For the crown of a toy robot's head we need a dark antenna, as decoration only: it carries no signal. The head offers a flat round land 4.9 mm across, with a 1.86 mm hole at its centre through a 1.15 mm wall; the joint between the halves of the head runs across both. It is the highest point of the figure, so it takes the first knock in a fall and must not be sharp. Make it no more than 7 mm tall, for 100,000 robots a year.

Being the first thing to hit the floor, the antenna is short and stout: 5 mm tall on a base 4.9 mm across, which covers the whole land. The base is domed up to 1.7 mm, and from there a cone narrows from 3.1 to 1.4 mm. The tip is rounded by 0.5 mm so that it cannot prick.

It is injection moulded in black ABS, which bonds to the head. The shape is round and narrows all the way up, so it leaves a simple mould that parts under the base.

A peg 1.8 mm across and 1.6 mm long goes through the wall and centres the antenna. It also takes the sideways part of a knock, which the bond under a flat base would otherwise carry alone.

The model, in CadQuery:

```python
"""Antenna."""

import cadquery as cq

ANTENNA_D = 4.9
ANTENNA_H = 5
TRIM_PEG_D = 1.8


def make_antenna():
    r = ANTENNA_D / 2
    return (
        cq.Workplane("XZ")
        .moveTo(r - 0.9, 1.7)
        .lineTo(0.7, ANTENNA_H)
        .lineTo(0, ANTENNA_H)
        .lineTo(0, -1.6)
        .lineTo(TRIM_PEG_D / 2 - 0.03, -1.6)
        .lineTo(TRIM_PEG_D / 2, 0)
        .lineTo(r, 0)
        .threePointArc((r - 0.25, 1), (r - 0.9, 1.7))
        .close()
        .revolve(360, (0, 0, 0), (0, 1, 0))
        .edges(">Z")
        .fillet(0.5)
    )


result = make_antenna()
```
